Please design the cover that closes the underside of a micro servo. Origin: case centre in plan, level with the underside of its mounting tabs; z upward along the output.

The case above is 21 × 11 mm and ends at z -13.2; inside it measures 18.9 × 8.9, with 1.65 mm radius posts round its four screws. A circuit board lies inside with its lower face at z -12.85, and solder terminals reach z -13.45. The board can be notched. The cover must keep it from dropping, and must also back up a potentiometer above it: 7.5 mm across, centred on x 5, rear face at z -7, with pins near its middle.

Four 1.2 mm screws come from below at (±9.05, ±4.05). Their heads are 2.3 mm wide and 0.8 high, seat at z -14.2, and may not stand out.

A flat lead of three 1.05 mm cores leaves at the +x end, right under the board, and needs a grip against pulling. The case's rim has a notch for it there, 3.5 mm wide and up to z -12.85. Vibration is 0.04 g²/Hz; 20,000 a year.

One ABS moulding, parted at its rim, does all four jobs.

The underside lies at z -15, level with the screw heads, which sit in corner recesses with 1 mm of plastic above them. The floor is 1.05 mm thick and leaves 0.5 mm under the terminals.

Four lips beside the case's posts locate the cover with 0.05 mm of play. They end 0.1 mm below the board, so they catch it without loading its solder joints.

Two props, 1.6 mm wide, rise through notches in the board to z -7.05. They stand behind opposite sides of the potentiometer's rim, clear of its pins, and stop it from backing out under vibration. They are drafted, and chamfered at the tip to find their way in.

The lead's notch is 3.5 mm wide and goes down to z -13.7. That leaves 0.85 mm under the board's level for a 1.05 mm core, and the squeeze is the grip.

The part in build123d (millimetres):

```python
"""Bottom cover."""

from build123d import *

CASE_L, CASE_W, CASE_R = 21, 11, 0.5
WALL = ROOF = 1.05
DRAFT = 0.6
EDGE_R, INSIDE_R = 0.4, 0.3
BOTTOM_Z = -15
LOWER_SEAM = -13.2
DECK_UNDER = -4
PILOT_PLAY, LEAD_IN = 0.05, 0.2
SCREW_INSET = 1.45
SCREW_X, SCREW_Y = CASE_L / 2 - SCREW_INSET, CASE_W / 2 - SCREW_INSET
CORNERS = [(sx * SCREW_X, sy * SCREW_Y) for sx in (-1, 1) for sy in (-1, 1)]
CASE_SCREW_Z = -14.2
SMALL_CLEAR = 1.3
POST_R = 1.65
COVER_POST_R = 2.2
HEAD_ROOM_R = 1.25
OUTPUT_X = 5
END_PLAY = 0.05
POT_H = 3
POT_Z = DECK_UNDER - POT_H
PROP_L, PROP_Y, PROP_R = 1.6, 2.7, 0.6  # two props of the cover stand behind opposite sides of the potentiometer's rim
BOARD_T = 0.8
BOARD_Z = -12.05
BOARD_SLACK = 0.1
BOARD_FACE = BOARD_Z - BOARD_T
CORE_D = 1.05
NOTCH_W, NOTCH_H = 3 * CORE_D + 0.35, CORE_D - 0.2  # case and cover pinch the lead as its strain relief
UP = (Align.CENTER, Align.CENTER, Align.MIN)
DOWN = (Align.CENTER, Align.CENTER, Align.MAX)


def level(z):
    return Plane.XY.offset(z)


def rim(shape, z):
    """The edges that lie flat at height z."""
    return shape.edges().filter_by(lambda e: abs(e.bounding_box().min.Z - z) + abs(e.bounding_box().max.Z - z) < 1e-3)


def room_outline(post_r, inset=0):
    """The case's inside, seen along z: a rectangle less the four corner posts."""
    reach = 2 * CASE_W
    with BuildSketch(mode=Mode.PRIVATE) as outline:
        Rectangle(CASE_L - 2 * (WALL + inset), CASE_W - 2 * (WALL + inset))
        for x, y in CORNERS:
            with Locations((x + reach / 4 * x / SCREW_X, y + reach / 4 * y / SCREW_Y)):
                side = reach / 2 + 2 * (post_r + inset)
                RectangleRounded(side, side, post_r + inset, mode=Mode.SUBTRACT)
    return outline.sketch


def cover_recesses():
    """Corner recesses for the screw heads, with their holes."""
    with BuildPart(mode=Mode.PRIVATE) as recesses:
        with BuildSketch(level(BOTTOM_Z)):
            with Locations(*[(x * (1 + HEAD_ROOM_R / SCREW_X), y * (1 + HEAD_ROOM_R / SCREW_Y)) for x, y in CORNERS]):
                RectangleRounded(4 * HEAD_ROOM_R, 4 * HEAD_ROOM_R, HEAD_ROOM_R)
        extrude(amount=CASE_SCREW_Z - BOTTOM_Z)
        with Locations(level(CASE_SCREW_Z)), Locations(*CORNERS):
            Cylinder(SMALL_CLEAR / 2, LOWER_SEAM - CASE_SCREW_Z, align=UP)
    return recesses.part


def prop_outlines(outer, play=0):
    """The cover's two props, either side of the potentiometer's axis, out to y = outer."""
    with BuildSketch(mode=Mode.PRIVATE) as outlines:
        with Locations((OUTPUT_X, 0)), GridLocations(0, PROP_Y - play + outer, 1, 2):
            RectangleRounded(PROP_L + 2 * play, outer - PROP_Y + play, PROP_R + play)
    return outlines.sketch


def cover_room():
    """The room for the board's parts, and the lower half of the lead's notch."""
    with BuildPart(mode=Mode.PRIVATE) as room:
        extrude(level(BOTTOM_Z + ROOF) * room_outline(COVER_POST_R), BOARD_FACE - BOTTOM_Z - ROOF, dir=(0, 0, 1))
        extrude(level(BOTTOM_Z) * prop_outlines(CASE_W / 2), -BOTTOM_Z, dir=(0, 0, 1), mode=Mode.SUBTRACT)
        fillet(rim(room.part, BOTTOM_Z + ROOF), INSIDE_R)
        with Locations((CASE_L / 2 - WALL / 2, 0, BOARD_FACE)):
            Box(2 * WALL, NOTCH_W, NOTCH_H, align=DOWN)
    return room.part


lip_z, tip_z = BOARD_FACE - BOARD_SLACK, POT_Z - END_PLAY
with BuildPart() as cover:
    with BuildSketch(level(BOTTOM_Z)):
        RectangleRounded(CASE_L, CASE_W, CASE_R)
    extrude(amount=LOWER_SEAM - BOTTOM_Z)
    fillet(rim(cover.part, BOTTOM_Z), EDGE_R)
    # What the room leaves of this step are the props' feet and four lips, which locate the cover and keep the board from dropping
    extrude(level(LOWER_SEAM) * room_outline(POST_R, PILOT_PLAY), lip_z - LOWER_SEAM, dir=(0, 0, 1))
    add(cover_room(), mode=Mode.SUBTRACT)
    add(cover_recesses(), mode=Mode.SUBTRACT)
    # The props pass the board through its notches
    with BuildSketch(level(lip_z)):
        add(prop_outlines(CASE_W / 2 - WALL - PILOT_PLAY))
    extrude(amount=tip_z - lip_z, taper=DRAFT)
    chamfer(rim(cover.part, tip_z), LEAD_IN)

result = cover.part
```
